Pilot air enters a compressor's unloading actuator through this part, which also clamps the rubber diaphragm beneath.

Datum: the clamping face, on the actuator's axis.
- Housing below: square, 45 mm across flats, corners cut to 56 mm. Tapped M5 holes on a 22 mm radius in the four corners, full thread 9 mm deep.
- Screws: M5 x 16 with hexagon heads; 7.5 mm of engagement wanted.
- Diaphragm: 1 mm thick, squeezed to 0.8 mm at the rim, free over 30 mm. At rest a spring lifts its middle with 19 N. There it must stop flat at its full thickness, and air must still reach its whole surface.
- Air fitting on the axis, upwards: 1/8-27 NPT, entering 6 mm.
- Pressure: 8 bar. The outside is exposed to oil, dust and a hot head.

Needed: 2,000 a year.

Air has to spread over a diaphragm that is resting against this very part. A slotted pad solves it: a ring of 17 mm outside and 11 mm bore stops the rubber, and a 5 mm slot across it leads air to the chamber, 30 mm wide and 2 mm deep.

The pad's face lies 0.2 mm above the clamping face. The rim is squeezed by that much, so the middle stays flat at its full 1 mm.

I cast the cover in iron, dome up, with 2° of draft, then mill the underside and drill from above. The plate is 8 mm thick; a 3 mm dome gives the pipe thread 9 mm of length without a thicker casting.

Spot faces 10 mm wide seat the screw heads 7.5 mm above the clamping face. With 0.8 mm of rubber between, a 16 mm screw reaches 7.7 mm into the housing.

The model, in OpenSCAD:

```openscad
// Unloader cover.

$fn = 96;

SQUARE = 45;
CORNERS_D = 56;
CORNER_BLEND = 6;
SCREW_R = 22;
COVER_T = 8;
DOME_D = 30;
DOME_TOP_D = 15;
DOME_H = 3;
SCREW_HOLE = 5.5;
SPOT_D = 10;
SPOT_Z = 7.5;  // spot faces under the screw heads
SQUEEZE = 0.2;
PIPE_D = 9.9;
CHAMBER_D = 30;
CHAMBER_H = 2;
PAD_D = 17;
PAD_BORE = 11;
AIRWAY_W = 5;
COVER_SCREWS = [[SCREW_R, 0], [0, SCREW_R], [-SCREW_R, 0], [0, -SCREW_R]];

DRAFT = 2;
EDGE_R = 1;   // round along the cover's top edge
DOME_R = 6;   // round at the top of the dome
STEPS = 8;    // segments in a drawn arc
eps = 0.01;

// One blended corner of the cover: drafted side, rounded top edge.
module corner_post() {
    x = CORNER_BLEND - (COVER_T - EDGE_R) * tan(DRAFT) - EDGE_R / cos(DRAFT);
    rotate_extrude()
        polygon(concat(
            [[0, 0], [CORNER_BLEND, 0]],
            [for (i = [0:STEPS])
                let (a = DRAFT + (90 - DRAFT) * i / STEPS)
                [x + EDGE_R * cos(a), COVER_T - EDGE_R + EDGE_R * sin(a)]],
            [[0, COVER_T]]
        ));
}

// A square with its corners cut to a circle, and the cuts blended.
module clipped_square_plate() {
    r = CORNERS_D / 2 - CORNER_BLEND;
    half_arc = 45 - acos((SQUARE / 2 - CORNER_BLEND) / r);
    hull()
        for (corner = [0:90:270], i = [-2:2])
            rotate(corner + half_arc * i / 2)
                translate([r, 0, 0])
                    rotate(-half_arc * i / 2)
                        corner_post();
}

module dome() {
    slope = atan(DOME_H / ((DOME_D - DOME_TOP_D) / 2));
    x = DOME_TOP_D / 2 - DOME_R * tan(slope / 2);
    top = COVER_T + DOME_H;
    rotate_extrude()
        polygon(concat(
            [[0, COVER_T - 1], [DOME_D / 2, COVER_T - 1], [DOME_D / 2, COVER_T]],
            [for (i = [0:STEPS])
                let (a = 90 - slope + slope * i / STEPS)
                [x + DOME_R * cos(a), top - DOME_R + DOME_R * sin(a)]],
            [[0, top]]
        ));
}

module cover_casting() {
    clipped_square_plate();
    dome();
}

// air chamber round a slotted pad that stops the diaphragm
module chamber() {
    translate([0, 0, -eps])
        cylinder(d = CHAMBER_D, h = SQUEEZE + eps);
    translate([0, 0, -eps])
        linear_extrude(CHAMBER_H + eps)
            difference() {
                circle(d = CHAMBER_D);
                difference() {
                    circle(d = PAD_D);
                    circle(d = PAD_BORE);
                    square([PAD_D + 2, AIRWAY_W], center = true);
                }
            }
}

module screw_hole() {
    translate([0, 0, -1])
        cylinder(d = SCREW_HOLE, h = COVER_T + 2);
    translate([0, 0, SPOT_Z])
        cylinder(d = SPOT_D, h = COVER_T - SPOT_Z + 1);
}

difference() {
    cover_casting();
    chamber();
    translate([0, 0, -1])
        cylinder(d = PIPE_D, h = COVER_T + DOME_H + 2);
    for (p = COVER_SCREWS)
        translate(p)
            screw_hole();
}
```
